We need 480 side walls a year for the two box girders of a rail cart, two walls to each girder. Heights are from the rail top and lengths from the cart's middle. The girder's bottom plate has its upper face at 130 mm, and the deck lies at 540 mm. At 1,330 mm each way the wall meets the wheel bay's post and side plates. Cross beams 250 mm deep are welded against the inner walls. The wheels stand 1,500 mm from the middle, and with an off-centre 10 t load one wall takes up to 28 kN at mid-span. The cart is used indoors and is painted after welding.

The neighbours set the outline: 2,660 mm between the wheel bays and 410 mm from bottom plate to deck. What remains open is thickness and whether to cut openings.

Over the 3 m wheelbase, 28 kN at the middle gives 28 x 3 / 4 = 21 kN m. A 15 mm wall has a section modulus of 15 x 410² / 6 = 420,000 mm³, so it bends at 50 MPa by itself, before the girder's flanges help. S235 is ample for that and welds readily to its neighbours.

I leave the wall whole. It weighs 128 kg, and openings would lighten it, but they add cutting and could fall where a cross beam has to be welded. So it is one rectangle cut from plate.

The part in build123d (millimetres):

```python
"""Girder web."""

from build123d import *

FRAME_TOP = 540
GIRDER_Z = 110
WEB_T = 15
FLANGE_T = 20
WEB_Z = GIRDER_Z + FLANGE_T
BAY_IN = 1350
BAY_T = 20
POST_Y = BAY_IN - BAY_T


def oblong(x0, x1, y0, y1):
    return [(x0, y0), (x1, y0), (x1, y1), (x0, y1)]


outline = oblong(-POST_Y, POST_Y, WEB_Z, FRAME_TOP)
thickness = WEB_T
holes = ()
windows = ()

with BuildPart() as part:
    with BuildSketch():
        with BuildLine():
            Polyline(*outline, close=True)
        make_face()
        for x, y, d in holes:
            with Locations((x, y)):
                Circle(d / 2, mode=Mode.SUBTRACT)
        for x, y, w, h, r in windows:
            with Locations((x, y)):
                RectangleRounded(w, h, r, mode=Mode.SUBTRACT)
    extrude(amount=thickness / 2, both=True)

result = part.part
```
